We need the finger piece for a mode button on a pet toy's inner core. Zero is the face of the circuit board, and heights are measured from it.

A tact switch stands on the board: body 4.5 mm square and 3.2 high, with a round stem 2.5 mm across whose top is at 7.0. It travels 0.25 mm at 1.6 N. The core's wall lies between 12.8 and 14.3, with a 7.6 mm round hole over the switch. The core spins inside a shell, so nothing may stand more than 2 mm above the wall.

The cap goes on before the wall is fitted. Afterwards it must not come out through the hole, even if a dog gets at the open toy, and it must never hold the switch down. Quantity: 60,000 a year.

A cap that grips a stem and forgives a wall slightly out of place should be soft, so it is moulded in TPE.

Its 2.3 mm bore is 0.2 mm tight on the stem and holds it over 2.2 mm of length, above a 0.3 mm lead-in, without glue. Above the stem a narrower hollow continues to 1.6 mm below the top, which avoids a thick lump of TPE.

The head is 7 mm across, so it has 0.3 mm all round in the hole, and it stands 1.4 mm above the wall, under the 2 mm limit. A shallow dish guides the finger.

Below the wall an 8.6 mm flange, 1 mm thick, is too wide for the hole; a pull test must show that this soft edge keeps the cap in. It sits 0.5 mm under the wall's inner face, so the wall can't press the switch.

The part in CadQuery (millimetres):

```python
"""Button cap. z = 0 on the board's face."""

import cadquery as cq

CORE_HALF_T = 20.8
WALL = 1.5
BOARD_Y, BOARD_T = -5.5, 1.0  # the board's back face, from the core's middle plane; minus is toward the button
BOARD_FACE = BOARD_Y - BOARD_T
SWITCH_H = 7
SWITCH_STEM = 2.5
CAP_D, CAP_FLANGE, CAP_GRIP, CAP_TIGHT, CAP_PROUD = 7, 8.6, 2.5, 0.2, 1.4
CAP_STOP = CORE_HALF_T - WALL + BOARD_FACE - 0.5  # the flange stands clear of the wall, so that the switch is never held down


def round_off(sketch, r, *corners):
    """Fillets the corners of the sketch in hand that lie at these places."""
    for x, y in corners:
        sketch = sketch.vertices(cq.selectors.NearestToPointSelector((x, y, 0))).fillet(r).reset()
    return sketch


foot, face, stop = SWITCH_H - CAP_GRIP, CORE_HALF_T + BOARD_FACE + CAP_PROUD, CAP_STOP
bore = (SWITCH_STEM - CAP_TIGHT) / 2
section = cq.Sketch().polygon([
    (0, face - 1.6), (0.7, face - 1.6), (0.8, SWITCH_H), (bore, SWITCH_H), (bore, foot + 0.3), (bore + 0.25, foot), (2.3, foot), (2.42, stop - 1),
    (CAP_FLANGE / 2, stop - 1), (CAP_FLANGE / 2 - 0.03, stop), (CAP_D / 2, stop), (CAP_D / 2 - 0.04, face), (0, face), (0, face - 1.6),
])
section = round_off(section, 0.4, (CAP_D / 2, face), (2.42, stop - 1), (0.7, face - 1.6))
cap = cq.Workplane("XZ").placeSketch(section).revolve(360, (0, 0, 0), (0, 1, 0))
cap = cap.cut(cq.Workplane("XY", origin=(0, 0, face + 14.7)).sphere(15))  # finger dish

result = cap
```
